- Ends the turning of a wrist under a forearm after one full turn, 180° each way.
- Datum: top face of a level disc that turns with the wrist, on the wrist's axis.
- Pin: 24 mm diameter, standing 24 mm up from the disc, 112 mm from the axis. It floats in a slot, 11.33° each way.
- Forearm: box tube 80 mm wide with 12 mm corners, underside 53 mm above the datum. This part hangs from it, where the pin passes under the tube.
- Load: a worker leaning on the handle puts 2.2 kN on the pin; a swung gripper arrives with a knock.
- 30 a year.

The stop's width sets the turning range. At the end of its slot the pin's centre is 112 × sin 11.33° = 22 mm to the side. For exactly 180° each way, half the pin plus half the stop must equal 22 mm, so the stop is 44 − 24 = 20 mm wide.

It is cut from 15 mm S355 plate and welded under the tube. The tip ends 4 mm above the disc, so 20 mm of the pin's height meets it. The 20 mm width runs straight up to 28 mm, past the pin's top, and then flares to 56 mm, the flat part of the tube's underside.

With the force in the middle of the contact, the top of the straight part sees 2,200 × 14 / (15 × 20² / 6) = 31 MPa. The contact is steel on steel, so the knock of a swung gripper remains to be tested.

CAD program (CadQuery, mm):

```python
"""Wrist stop."""

import cadquery as cq

STOP_PIN_L = 24
STOP_BLOCK_T = 15
WRIST_Z = -215
WRIST_BLOCK_W = 20
WRIST_BLOCK_Z = 4
FORE_TUBE_DEEP, FORE_TUBE_WIDE, FORE_TUBE_CORNER = 120, 80, 12
FORE_Z = -102


def make_wrist_stop():
    """Hangs under the forearm, in the way of the wrist disc's pin.

    Drawn lying down: y is the height above the disc, and z runs through the plate toward the wrist's axis, from the outer face, 117.3 mm from that axis.
    """
    tip, root = WRIST_BLOCK_W / 2, FORE_Z - FORE_TUBE_DEEP / 2 - WRIST_Z
    flank = [(tip, WRIST_BLOCK_Z), (tip, WRIST_BLOCK_Z + STOP_PIN_L), (FORE_TUBE_WIDE / 2 - FORE_TUBE_CORNER, root)]
    return (
        cq.Workplane("XY")
        .polyline(flank + [(-x, y) for x, y in flank[::-1]])
        .close()
        .extrude(STOP_BLOCK_T)
    )


result = make_wrist_stop()
```
